- Top rail of a welded equipment frame that rides on a robot carriage. It reaches out past the frame to carry two pump units.
- Datum: its left end. Posts 50 mm square are welded under it at 25, 265 and 695 mm; a 45° brace meets its underside at 898 mm.
- The pump units' base plates lie on its top and take M6 screws at 902, 998, 1,149 and 1,245 mm.
- Upright brackets bear on its near side and take M6 screws, 25 mm below the top, at 550, 701, 739 and 777 mm.
- Load: about 240 N from each unit, at 950 and 1,197 mm; 4.6 m/s² along the robot's track.
- 240 a year.

The last 390 mm hang free beyond the brace, with the outer unit near the end. A 50 × 50 × 3 mm tube in S235 matches the posts' width and is stiff enough: at the brace, bending is 240 × 0.052 + 240 × 0.299 = 84 N m, over 7,790 mm³, or 11 N/mm² before the small loss at the screw holes. Starting and braking push each unit sideways with 240 × 4.6 / 9.81 = 113 N. Even if the brace gives no help sideways, that is 113 × 0.255 + 113 × 0.502 = 86 N m at the last post, or another 11 N/mm². Both together, 22 N/mm², stay far below the 235 N/mm² at which S235 yields.

I saw it to 1,290 mm, which leaves 45 mm past the last screw for a plastic end plug.

A 3 mm wall is too thin to tap for M6. Eight countersunk holes take blind rivet nuts instead, four in the top and four in the side, so nothing has to be held from inside. Their heads sit flush, and plates and brackets lie flat over them.

The holes are drilled after the frame is welded, because the pump plates bridge two such rails and need their screws in line. Both rails are drilled alike. Three plain 6.6 mm holes complete the near side.

CAD program (build123d, mm):

```python
"""Frame top. It lies along Z about its middle: the left end is at z = -645, the top faces +Y and the near side -X."""

from collections import namedtuple
from build123d import *

UP = (0, 0, 1)
RIGHT = (1, 0, 0)
FAR, NEAR = (0, 1, 0), (0, -1, 0)
ON = (Align.CENTER, Align.CENTER, Align.MIN)
UNDER = (Align.CENTER, Align.CENTER, Align.MAX)
HERE = Location()
T8 = 7.94
T13 = 12.7
T25 = 25.4
FACE_STOCK, WELD_STOCK = 0.4, 5  # on the ground or milled faces of plate, and on faces that are milled after welding
PITCH = {3: 0.5, 4: 0.7, 5: 0.8, 6: 1, 8: 1.25, 10: 1.5, 12: 1.75, 16: 2, 18: 1, 20: 2.5, 25: 1.5, 32: 1.5}
TAP_DRILL = {3: 2.5, 4: 3.3, 5: 4.2, 6: 5, 8: 6.8, 10: 8.5, 12: 10.2, 16: 14, 18: 17, 20: 17.5, 25: 23.5, 32: 30.5}
CLEARANCE = {3: 3.4, 4: 4.5, 5: 5.5, 6: 6.6, 8: 9, 10: 11, 12: 13.5, 16: 17.5, 20: 22}
COUNTERBORE = {3: 6.5, 4: 8, 5: 10, 6: 11, 8: 15, 10: 18, 12: 20, 16: 33, 20: 40}
SUNK_HEAD = 2.24  # ISO 10642 head, in diameters
RIVET_NUT_D = 9
RIVET_NUT_HEAD = 12
Bore = namedtuple("Bore", "kind at out m d depth sink")


def frame(origin, x, z):
    return Location(Plane(origin, x_dir=x, z_dir=z))


def facing(origin, z):
    return Location(Plane(origin, z_dir=z))


def point(place, p):
    return tuple(round(v, 4) for v in (place * Pos(*p)).position)


def heading(place, d):
    return tuple(round(v, 6) for v in (place * Pos(*d)).position - place.position)


def grid(xs, ys, zs):
    return [(x, y, z) for x in xs for y in ys for z in zs]


def both(v, middle=0):
    return (middle - v, middle + v)


def clear(m, points, out, depth, sink=0):
    return [Bore("through", p, out, m, CLEARANCE[m], depth, sink) for p in points]


def drilled(d, points, out, depth, kind="through"):
    return [Bore(kind, p, out, 0, d, depth, 0) for p in points]


def tapped(m, points, out, depth, through=False, sink=0):
    return [Bore("tapped through" if through else "tapped", p, out, m, m, depth, sink) for p in points]


def moved(holes, place):
    return [h._replace(at=point(place, h.at), out=heading(place, h.out)) for h in holes]


def beneath(holes, depth, place=HERE, into=HERE, through=False, gap=0):
    """The tapped holes that take the screws of these holes: their piece stands at place, the tapped one at into."""
    ends = [tapped(h.m, [tuple(Vector(h.at) - Vector(h.out) * (h.depth + gap))], h.out, depth, through)[0] for h in holes]
    return moved(ends, into.inverse() * place)


def nut_seats(holes):
    """Rivet nuts take the place of these threads, in a wall too thin to tap."""
    return [h._replace(kind="nut seat", d=RIVET_NUT_D) for h in holes]


def countersink(kind, m):
    return {"countersunk": SUNK_HEAD * m, "nut seat": RIVET_NUT_HEAD}.get(kind)


def cut_holes(holes):
    for kind, m, d, depth, sink in dict.fromkeys((h.kind, h.m, h.d, h.depth, h.sink) for h in holes):
        with Locations(*[facing(h.at, h.out) for h in holes if (h.kind, h.m, h.d, h.depth, h.sink) == (kind, m, d, depth, sink)]):
            Cylinder(d / 2, depth, align=UNDER, mode=Mode.SUBTRACT)
            if kind == "tapped":
                Cylinder(TAP_DRILL[m] / 2, depth + 2 * PITCH[m], align=UNDER, mode=Mode.SUBTRACT)
            if mouth := countersink(kind, m):
                Cone(d / 2, mouth / 2, (mouth - d) / 2, align=UNDER, mode=Mode.SUBTRACT)
            if sink:
                Cylinder(COUNTERBORE[m] / 2, sink, align=ON, mode=Mode.SUBTRACT)


def cut_pockets(pockets):
    for p in pockets:
        with BuildSketch(Plane(p.at, x_dir=p.along, z_dir=p.out)) as floor:
            RectangleRounded(p.w, p.h, p.r) if p.along else Circle(p.r)
            if p.spigot:
                Circle(p.spigot / 2, mode=Mode.SUBTRACT)
        extrude(floor.sketch, amount=p.rise, dir=p.out, mode=Mode.SUBTRACT)


def box_tube(w, h, wall, length):
    """Hollow section along Z, about its middle; the corners are twice the wall."""
    with BuildPart() as part:
        with BuildSketch():
            RectangleRounded(w, h, 2 * wall)
            RectangleRounded(w - 2 * wall, h - 2 * wall, wall, mode=Mode.SUBTRACT)
        extrude(amount=length / 2, both=True)
    return part.part


def machined(skin, cores=(), pockets=(), holes=()):
    with BuildPart() as part:
        add(skin)
        for core in cores:
            add(core, mode=Mode.SUBTRACT)
        cut_pockets(pockets)
        cut_holes(holes)
    return part.part


BEAM_H = 150
BEAM_Z = 162
BEAM_TOP = BEAM_Z + BEAM_H
SEAT_T = 16
SEAT_BED = 4
RAIL_Z = BEAM_TOP + SEAT_BED + SEAT_T
BLOCK_H = 48
BAR_T = 25
CARRIER_Z = RAIL_Z + BLOCK_H
WEB_H = 85
WALL_H = 280
SILL_Z = CARRIER_Z - WELD_STOCK - WEB_H - BAR_T
DECK_Z = SILL_Z + WALL_H
DECK_T = T25 - 2 * FACE_STOCK
DECK_TOP = DECK_Z + DECK_T
TUBE, TUBE_WALL, FRAME_Y, FRAME_POST_L, FRAME_POST_XS, FRAME_END_X = 50, 3, 380, 277, (-300, -60, 370), 965
FRAME_LEFT = FRAME_POST_XS[0] - TUBE / 2
FRAME_Z = DECK_TOP + T13
FRAME_TOP = FRAME_Z + 2 * TUBE + FRAME_POST_L
FRAME_TOP_L = FRAME_END_X - FRAME_LEFT
POST_SIDE = 40
POST_X = 452
SHORT_POST_X = 225
UNIT_XS = (625, 872)
FRAME_YS = both(FRAME_Y)
FRAME_TOPS = [frame((FRAME_LEFT + FRAME_TOP_L / 2, y, FRAME_TOP - TUBE / 2), FAR, RIGHT) for y in FRAME_YS]
POSTS = [Pos(POST_X, y - (TUBE - POST_SIDE) / 2, FRAME_TOP) for y in FRAME_YS]
SHORT_POST = Pos(SHORT_POST_X, FRAME_Y - (TUBE - POST_SIDE) / 2, FRAME_TOP)
GUSSETS = [post * frame((0, -POST_SIDE / 2, 0), RIGHT, NEAR) for post in POSTS]
SHORT_GUSSET = SHORT_POST * frame((0, -POST_SIDE / 2, 0), RIGHT, NEAR)
UNIT_PLATES = [Pos(x, 0, FRAME_TOP) for x in UNIT_XS]
GUSSET_TUBE_HOLES = clear(6, grid((-76, -38, 0), [-TUBE / 2], [T8]), UP, T8)
SHORT_GUSSET_HOLES = clear(6, [(0, 28, T8), (0, -TUBE / 2, T8)], UP, T8)
UNIT_FRAME_HOLES = clear(6, grid(both(48), FRAME_YS, [T13 - 6.5]), UP, T13 - 6.5, 6.5)
FRAME_NUT_HOLES = nut_seats(beneath(GUSSET_TUBE_HOLES, TUBE_WALL, GUSSETS[0], FRAME_TOPS[0]) + beneath(SHORT_GUSSET_HOLES[1:], TUBE_WALL, SHORT_GUSSET, FRAME_TOPS[1])
                            + [h for place in UNIT_PLATES for h in beneath(UNIT_FRAME_HOLES[::2], TUBE_WALL, place, FRAME_TOPS[0])])
FRAME_TOP_HOLES = FRAME_NUT_HOLES + moved(drilled(6.6, grid((-60, 140, 345), [-FRAME_Y - TUBE / 2], [FRAME_TOP - TUBE / 2]), NEAR, TUBE_WALL), FRAME_TOPS[0].inverse())
length = FRAME_TOP_L
holes = FRAME_TOP_HOLES

result = machined(box_tube(TUBE, TUBE, TUBE_WALL, length), holes=holes)
```
